Five small drives in a toy need the same intermediate gear, seven in all, or 1,050,000 a year. One design must fit every place.

- It turns freely on a fixed steel pin of 2 mm.
- Input: a pinion of module 0.5 with 10 teeth, 18 mm away; in one place a one-start worm of module 0.5.
- Output: a wheel of module 0.5 with 62 teeth, also 18 mm away, 2.5 to 3.2 mm wide. Successive wheels are stacked at 3.2 mm.
- Mating pinions are shifted by +0.3 module, mating wheels by -0.3.
- The output teeth carry up to 13 N where a slip clutch protects the drive. One drive has none: there it is 8 N in work, and 39 N if it jams, until a fuse trips.
- Motors run at up to 12,500 rpm. Grease is allowed.

The distance of 18 mm fixes the teeth: 62 on the wheel and 10 on the pinion, a step of 6.2. I mould both in one piece of acetal, which runs well on steel and, greased, on itself.

The wheel is 2.5 mm wide, and the pinion ends at 6.4 mm, two steps of the stack, so it spans the next wheel. The bore is 2.12 mm, with chamfers to find the pin. A ring recess 0.9 mm deep thins the wheel's web.

With a form factor of about 0.28, 13 N on 3.2 mm of tooth gives 13 / (3.2 x 0.5 x 0.28) = 29 MPa, which acetal bears. The jam is another matter: 39 N on 2.5 mm gives about 110 MPa. Acetal yields at about 65 MPa, so the teeth fail as soon as that drive jams, and even a quick fuse trips too late. Before the gear is used there, that drive must get a slip clutch too. I ask its designer to build one into the wheel that this pinion turns, and to keep that wheel's teeth at least 2.5 mm wide. At the wheel's radius of 15.5 mm the clutch is to give at 0.2 N m, or 13 N on these teeth. That is well above the 8 N of its work, and makes 13 / (2.5 x 0.5 x 0.28) = 37 MPa. This needs a test. The gear itself needs no change for the clutch: 3.9 mm of its pinion stand free beside its own wheel, which is room enough for the clutch's wheel.

The part in CadQuery (millimetres):

```python
"""Reduction gear."""

import math
import cadquery as cq

PIN_LOOSE = 2.12
FINE, PINION_Z, WHEEL_Z, FACE, LAYER, SHIFT = 0.5, 10, 62, 2.5, 3.2, 0.3  # module, teeth, face width, step from stage to stage


def polar(r, angle):
    return r * math.cos(math.radians(angle)), r * math.sin(math.radians(angle))


def turned(profile):
    """A body of revolution: (radius, height) about Z."""
    return cq.Workplane("XZ").polyline(profile).close().revolve(360, (0, 0, 0), (0, 1, 0))


def teeth(module, count, shift=0):
    """Involute teeth of 20 degrees with a moulded gear's backlash; the first points along X."""
    pitch, slant = module * count / 2, math.radians(20)
    base, tip, root = pitch * math.cos(slant), pitch + module * (0.92 + shift), pitch - module * (1.25 - shift)

    def roll(r):
        a = math.acos(min(base / r, 1))
        return math.tan(a) - a

    def half(r):
        return math.degrees((math.pi / 2 + 2 * shift * math.tan(slant) - 0.13) / count + roll(pitch) - roll(r))

    low = max(base, root)
    mid = (low + tip) / 2
    outline = cq.Workplane("XY").moveTo(*polar(root, -half(low)))
    for k in range(count):
        a = 360 * k / count
        if k > 0:
            outline = outline.lineTo(*polar(root, a - half(low)))
        if low > root:
            outline = outline.lineTo(*polar(low, a - half(low)))
        outline = (
            outline.threePointArc(polar(mid, a - half(mid)), polar(tip, a - half(tip)))
            .lineTo(*polar(tip, a + half(tip)))
            .threePointArc(polar(mid, a + half(mid)), polar(low, a + half(low)))
        )
        if low > root:
            outline = outline.lineTo(*polar(root, a + half(low)))
    return outline.close()


def lighten(r0, r1, z0, z1):
    return turned([(r0, z0), (r1, z0), (r1 - 0.3, z1), (r0 + 0.3, z1)])


def bore(d, height, bottom, top):
    """A through hole with chamfers at its mouths."""
    r = d / 2
    return turned([(0, 0), (r + bottom, 0), (r, bottom), (r, height - top), (r + top, height), (0, height)])


gear = (
    teeth(FINE, WHEEL_Z, -SHIFT).extrude(FACE)
    .union(teeth(FINE, PINION_Z, SHIFT).extrude(2 * LAYER))
    .cut(lighten(4, 12.5, -0.1, 0.9))
    .cut(bore(PIN_LOOSE, 2 * LAYER, 0.4, 0.3))
)

result = gear
```
